Job: hold the rear left corner of a removable plastic hood down on the robot's frame.

Datum: x left from the robot's middle, y rearward from its front axle, z from the ground.

- Frame side: a flat bracket with its top at z = 390 and a 7 mm hole at x = 180, y = 752. An M5 screw comes up through it from below.
- Hood side: a 3 mm ABS wall that may not be pierced. Its inside is at y = 784 where x = 180, comes forward by 0.17 mm for each mm outward, and rounds away beyond x = 190 into a corner of about 105 mm.
- A lamp is let into the wall above z = 427.

The hood comes off at every battery change, so the thread must last. Someone may pull that corner with 200 N. Expect 0 to 40 °C and damp. We build ten a year.

The hood's wall is thin and must stay whole, so the block is bonded to its inside, and the pull has to spread. A pad 90 mm long, 76 high and about 5 thick follows the wall, corner included. Printing in PA12 gives that curved face directly.

With 200 N acting 32 mm from the wall, the bond would see 6,400 / (90 × 76² / 6) = 0.07 MPa in bending if the pad were rigid. At 5 mm thick it is not. At worst only the 40 × 26 mm behind the block carries the pull, at 6,400 / (40 × 26² / 6) = 1.4 MPa, so the glue must be a structural one, good for several MPa on both ABS and PA12. The pad's top is at z = 420, under the lamp.

From the pad a solid block, 40 mm wide and 26 high, reaches forward to y = 742, 10 mm past the screw. Its flat underside rests on the bracket at z = 390. A thread cut in the plastic would wear with repeated removal, so a 6.4 mm hole, 14 deep, is there for a heat-set M5 insert from below. The usual M5 insert needs that size: a 6 mm hole would be 0.4 mm too tight, and the melted plastic would well up on the underside, which has to lie flat on the bracket. The bracket's 7 mm hole takes up the tolerance of the bonding.

The model, in build123d:

```python
"""Left screw block."""

import math
from functools import cache
from typing import NamedTuple
from build123d import *

SKIN = 3  # formed ABS wall
BOND = 0.15  # glue line
HOOD_BOW = 0.17
HOOD_ROWS = ((-150, 0, 310, 735, 80), (120, 0, 313, 782, 80), (215, 0, 315, 795, 80), (330, 1, 317, 805, 105), (440, 4, 317, 805, 105),
             (520, 6.5, 306, 793, 105), (610, 10, 287, 752, 105), (690, 13, 266, 700, 100), (732, 14.5, 252, 665, 92),
             (750, 15, 237, 632, 80), (756, 15, 218, 600, 68), (757, 15, 196, 566, 56))
HOOD_PIVOT = 230
HOOD_TAPER = 0.038
LAP_T = 5
SCREW_PAD = (90, 76)
TAIL_Z = 435
TAIL_H = 15
PROFILE = 30
FRAME_TOP = 420
HOOD_SCREW = (180, 752)
X = Vector(1, 0, 0)
Y = Vector(0, 1, 0)
Z = Vector(0, 0, 1)
sin, cos, tan = (lambda a, f=f: f(math.radians(a)) for f in (math.sin, math.cos, math.tan))


def frame(origin, z=Z, x=None):
    """A place whose z (and x) point as given."""
    z = Vector(z)
    return Plane(origin=origin, z_dir=z, x_dir=x or (X if abs(z.normalized().X) < 0.9 else Y)).location


def even(rows, count):
    """Rows at even steps, on curves that pass through the given ones and never overshoot them."""
    steps = [math.sqrt(math.dist(a, b)) for a, b in zip(rows, rows[1:])]
    rates = [[(v - u) / h for u, v in zip(a, b)] for a, b, h in zip(rows, rows[1:], steps)]
    slopes = [rates[0], *([2 * p * q / (p + q) if p * q > 0 else 0 for p, q in zip(a, b)] for a, b in zip(rates, rates[1:])), rates[-1]]
    out = []
    for i in range(count):
        s, k = i * sum(steps) / (count - 1), 0
        while k < len(steps) - 1 and s > steps[k]:
            s, k = s - steps[k], k + 1
        t, h = s / steps[k], steps[k]
        out.append([(1 + 2 * t) * (1 - t) ** 2 * a + t * (1 - t) ** 2 * h * p + t * t * (3 - 2 * t) * b + t * t * (t - 1) * h * q
                    for a, b, p, q in zip(rows[k], rows[k + 1], slopes[k], slopes[k + 1])])
    return out


def blended(half, z, slope=0.0):
    """A closed symmetric outline from the corners (x, y, reach) of its left half, front to rear: four points to each corner and each straight."""
    corners = [*half, *((-x, y, r) for x, y, r in reversed(half) if x)]
    at = [Vector(x, y, z - (y - HOOD_PIVOT) * tan(slope)) for x, y, _ in corners]
    ends = [[v + (n - v).normalized() * c[2] for n in (at[k - 1], at[(k + 1) % len(at)])] for k, (v, c) in enumerate(zip(at, corners))]
    points = []
    for k, (v, (a, b)) in enumerate(zip(at, ends)):
        points += [a * (1 - t) ** 2 + v * (2 * t * (1 - t)) + b * t * t for t in (0, 0.25, 0.5, 0.75)]
        points += [b + (ends[(k + 1) % len(at)][0] - b) * t for t in (0, 0.25, 0.5, 0.75)]
    return points


def sections(grid, wall, closed):
    """The outlines of a shell as wires, set in by wall square to its surface. Row `closed` is the rim of its flat face."""
    along = lambda a, p, b: ((p - a) * ((b - p).length / (p - a).length) + (b - p) * ((p - a).length / (b - p).length))
    wires, last = [], len(grid) - 1
    for i, row in enumerate(grid):
        moved = []
        for j, p in enumerate(row):
            ahead = along(row[j - 1], p, row[(j + 1) % len(row)])
            up = along(grid[i - 1][j], p, grid[i + 1][j]) if 0 < i < last else Z
            out = ahead.cross(up)
            if i == closed % len(grid):
                out = (row[len(row) // 3] - row[0]).cross(row[2 * len(row) // 3] - row[0]) * (1 if i else -1)
            moved.append(p - out.normalized() * wall)
        moved.append(moved[0])
        wires.append(Wire([Edge.make_spline(moved[k:k + 5], parameters=[0, 1, 2, 3, 4]) for k in range(0, len(row), 4)]))
    return wires


def outline(*corners, plane=Plane.XY):
    """A face from its corners (u, v), or (u, v, radius) where one is rounded."""
    with BuildSketch() as s:
        Polygon(*(c[:2] for c in corners), align=None)
        for u, v, radius in (c for c in corners if len(c) == 3):
            fillet(s.vertices().sort_by_distance((u, v, 0))[0], radius)
    face = s.sketch.face()
    return plane * (face if face.normal_at().Z > 0 else -face)


def half_section(*corners):
    """The section (r, z) of a round piece."""
    return outline(*corners, plane=Plane.XZ)


class Bore(NamedTuple):
    """A hole, from its mouth inward. rise: how far a round or slanted face stands above its mouth."""
    at: tuple
    along: Vector
    d: float
    depth: float
    pitch: float = 0
    sink: float = 0
    counter: tuple = None
    ream: bool = False
    through: bool = False
    rise: float = 0

    @property
    def drill(self):
        return self.d - self.pitch

    @property
    def drilled(self):
        return self.depth + 3 * self.pitch * (not self.through)


@cache
def hole_body(h):
    r, small = h.d / 2, (h.drill - 0.2 * h.ream) / 2
    if h.counter:
        points = [(h.counter[0] / 2, -h.rise), (h.counter[0] / 2, h.counter[1]), (r, h.counter[1])]
    elif h.sink:
        points = [(h.sink / 2 + h.rise, -h.rise), (r, h.sink / 2 - r)]
    else:
        points = [(r, -h.rise)]
    if h.through:
        points += [(r, h.depth + h.rise), (0, h.depth + h.rise)]
    elif h.d:
        end = h.drilled + h.ream
        points += [(r, h.depth), *([(small, h.depth), (small, end)] if end > h.depth else []), (0, end + small / tan(70))]
    with BuildPart() as p:
        revolve(half_section((0, -h.rise), *points))
    return p.part


def drill(holes):
    """Cuts the holes from the piece that is being built."""
    add([frame(h.at, h.along) * hole_body(h._replace(at=0, along=0)) for h in holes], mode=Mode.SUBTRACT)


def hood_plan(z, slope, half, rear, corner, front=-260):
    width = lambda y: half - (y - HOOD_PIVOT) * HOOD_TAPER
    end = width(rear)
    apex = rear + 0.25 * end * HOOD_BOW
    return blended([(width(front), front, 40), (end, apex - end * HOOD_BOW, corner), (0, apex, 0.5 * end)], z, slope)


@cache
def hood_body(wall=0.0):
    return Solid.make_loft(sections([hood_plan(*r) for r in even(HOOD_ROWS, 50)], wall, -1))


def block(low, high):
    with BuildPart() as p:
        with Locations(low):
            Box(*(Vector(high) - Vector(low)), align=Align.MIN)
    return p.part


def hood_lining(blank):
    """What lies of that blank in the layer just inside the hood: here, the pad."""
    with BuildPart() as p:
        add(blank)
        add(hood_body(SKIN + BOND), mode=Mode.INTERSECT)
        add(hood_body(SKIN + LAP_T), mode=Mode.SUBTRACT)
    return p.part


@cache
def screw_block(left):
    """Its pad ends under the tail lamp"""
    (x, y), z, (length, height), top = HOOD_SCREW, FRAME_TOP - PROFILE, SCREW_PAD, TAIL_Z - TAIL_H
    with BuildPart() as p:
        add(block((x - 20, y - 10, z), (x + 20, 820, z + 26)))
        add(hood_body(SKIN + 1), mode=Mode.INTERSECT)
        add(hood_lining(block((x - length / 2, y, top - height), (x + length / 2, 820, top))))
        drill([Bore((x, y, z), Z, 6.4, 14)])  # for a heat-set M5 insert
        if not left:
            mirror(about=Plane.YZ, mode=Mode.REPLACE)
    return p.part


result = screw_block(True)
```
